Design the tube on which the transformer and choke coils of a solar inverter are wound, and which afterwards insulates them from the core, at up to 500 V and 130 °C. The core's middle leg is 20 × 30 mm with square corners, and its two halves are pushed in from the ends once the coil is wound. They close round a window 56 mm long and 20 mm wide on each side of the leg, into which the tube must fit together with a winding of stranded wire or copper foil, 54 mm long and built up 17 mm thick. The whole is then potted; 80,000 tubes are needed a year.

Of the window's 20 mm, the winding takes 17, so the tube has to be thin. It is glass cloth soaked in an epoxy resin of thermal class 155 °C, wound on a rectangular mandrel and cured there, which gives a stiff wall of 1.1 mm that stands 130 °C. With 0.4 of play at the leg, 20 − 0.4 − 1.1 − 17 = 1.5 mm stays free between the winding and the core's outer leg.

The bore is 20.8 × 30.8. That play lets the brittle core halves slide in without force.

The tube is 55.4 long, 0.3 short of the window at each end, so the core halves meet each other before they touch it. It stands out 0.7 past each end of the winding. There are no end flanges: window and winding differ by only 1 mm at each end, too little for one.

Outside, the corners have a radius of 1.5, so that wire and foil aren't bent over a sharp edge. About 0.9 mm of wall remains there.

The model, in CadQuery:

```python
"""Coil former."""

import cadquery as cq

E_STACK = 30
E_LEG = 20
E_WINDOW = (20, 28)
FORMER_WALL = 1.1
FORMER_PLAY = 0.4
FORMER = (E_LEG + 2 * (FORMER_WALL + FORMER_PLAY), E_STACK + 2 * (FORMER_WALL + FORMER_PLAY))

bore = (
    cq.Workplane("XZ")
    .rect(E_LEG + 2 * FORMER_PLAY, E_STACK + 2 * FORMER_PLAY)
    .extrude(E_WINDOW[1], both=True)
)

former = (
    cq.Workplane("XZ")
    .rect(*FORMER)
    .extrude(E_WINDOW[1] - 0.3, both=True)
    .edges("|Y")
    .fillet(FORMER_WALL + FORMER_PLAY)
    .cut(bore)
)

result = former
```
